Design the sole for the metal stirrup under a firefighter's boot. The stirrup belongs to an exoskeleton and meets the ground at every step.

- The stirrup's flat underside is 103.1 mm across the foot and 60 mm along it. At both sides the metal then bends upward.
- In its middle is a round-ended opening, 80 mm across the foot and 28 mm along it.
- One foot carries the wearer, the suit and a tool: about 1,200 N.
- Grip wet floors and ladder rungs, also with hydraulic oil about.
- The part may add up to 4 mm of height.
- It must not peel off at the edges or leave a lip to trip on.
- 12 a year.

Oil rules out natural rubber and EPDM, so the tread is NBR. I use 3 mm sheet, inside the 4 mm allowed.

It covers the whole flat, 103.1 × 60 mm, and stops where the bends begin, so all of it is backed by metal and none stands out as a lip. The middle repeats the 80 × 28 mm opening, since rubber across it would hang unsupported.

Five notches in the front edge and five in the rear, each 4 mm wide, 8 mm deep and 16 mm apart, give water a way out and add edges that bite when the foot slips sideways. Against a slip forward or back, the long edges of the sheet and of the opening must bite. Between notch and opening 8 mm of rubber remains. The area left is about 3,800 mm², so on a flat floor 1,200 N presses with 0.32 MPa, which is light for solid rubber. A ladder rung is harder on it: a round one of 30 mm across the middle touches only the 11.5 mm of rubber beyond each end of the opening. Sunk in by 1.5 mm, it bears on about 300 mm², with 4 MPa. That squeezes the sheet to half its thickness, so it will wear there first, and those two places need a look after work on ladders.

All edges are straight cuts through the sheet, so no mould is needed. Glue holds the sheet to the metal over its whole face, right out to the edges: a nitrile contact adhesive, which withstands oil, on roughened and degreased faces. Rounded corners and notch roots help against peeling and tearing.

CAD program (CadQuery, mm):

```python
"""Stirrup tread."""

import cadquery as cq

BUSH_FLANGE, END_PLAY = 1, 0.2
ROCKER_GAP = 12
ROCKER_T = ROCKER_GAP - 2 * BUSH_FLANGE - END_PLAY
STIRRUP_T = 4
STIRRUP_W = 60
STIRRUP_R = 5
STIRRUP_INNER = -124
STIRRUP_SLOT, TREAD_T, TREAD_NOTCH, TREAD_PITCH = (80, 28), 3, (4, 8), 16
STIRRUP_OUTER = -(ROCKER_T + STIRRUP_T) / 2

notches = (
    cq.Workplane("XY")
    .rarray(TREAD_PITCH, STIRRUP_W, 5, 2)
    .rect(TREAD_NOTCH[0], 2 * TREAD_NOTCH[1])
    .extrude(TREAD_T)
    .edges("|Z")
    .fillet(1.5)
)

tread = (
    cq.Workplane("XY")
    .rect(STIRRUP_OUTER - STIRRUP_INNER - 2 * STIRRUP_R - STIRRUP_T, STIRRUP_W)
    .extrude(TREAD_T)
    .edges("|Z")
    .fillet(3)
    .faces(">Z")
    .workplane()
    .slot2D(*STIRRUP_SLOT)
    .cutThruAll()
    .cut(notches)
)

result = tread
```
